Where a sheet-metal panel's lip is screwed to a welded post, a gap remains that differs from frame to frame: 2 mm as planned, but anything from 0.5 to 4. Something must fill it, so that tightening the screws doesn't pull the panel crooked. Three M5 screws stand in a vertical line, 320 apart. The lip's free edge is 8.5 from that line on one side, and its bend begins 11.5 away on the other. The panel already hangs on its slack screws when the gap is measured. Four places a machine and 20 machines a year make 80.

Because the panel is already hanging, a filler with closed holes would mean taking all three screws out again. A comb avoids that. Its three notches, 6 wide, slide over the slack M5 screws from the lip's free edge.

The comb is 700 long, so it supports the lip for 30 beyond the outer screws. Its spine ends level with the lip's edge, 8.5 from the screws, where fingers can push it and nothing sticks out. The notches stop 3 past the screw line and leave a spine 5.5 wide. The teeth reach 6 the other way, short of the bend.

Thickness is the only thing that varies. The same outline is laser-cut from galvanised sheet of 0.5 to 4, with 2 as the nominal, and the fitter picks one. Zinc-coated sheet needs no paint, which would add to the thickness.

CAD program (CadQuery, mm):

```python
"""Panel shim."""

import cadquery as cq

SKIN = 1.5
BOX = 50
SHIM = 2                              # between a post and a side panel's lip: picked from 0.5 to 4, to suit the frame as welded and coated
PANEL_ROWS = (320, 640, 960)
PANEL_COLUMN = 12

SIDE_REACH = BOX / 2 - PANEL_COLUMN - SKIN
PANEL_SLOT = (10, 6)
PANEL_LIP = 20


def make_panel_shim():
    """A comb, about its middle screw: it slides in over the screws while they are slack."""
    spine, tip, half, rows = SIDE_REACH - PANEL_LIP, 6, PANEL_SLOT[1] / 2, [z - PANEL_ROWS[1] for z in PANEL_ROWS]
    gaps = (
        cq.Workplane("XY")
        .pushPoints([(tip, z) for z in rows])
        .rect(2 * (tip + half), 2 * half)
        .extrude(SHIM)
    )
    return (
        cq.Workplane("XY")
        .moveTo((spine + tip) / 2, 0)
        .rect(tip - spine, rows[-1] - rows[0] + 2 * 30)
        .extrude(SHIM)
        .edges("|Z")
        .fillet(2)
        .cut(gaps)
        .edges("|Z")
        .filter(lambda e: abs(e.Center().x + half) < 0.01)
        .fillet(2)
    )


result = make_panel_shim()
```
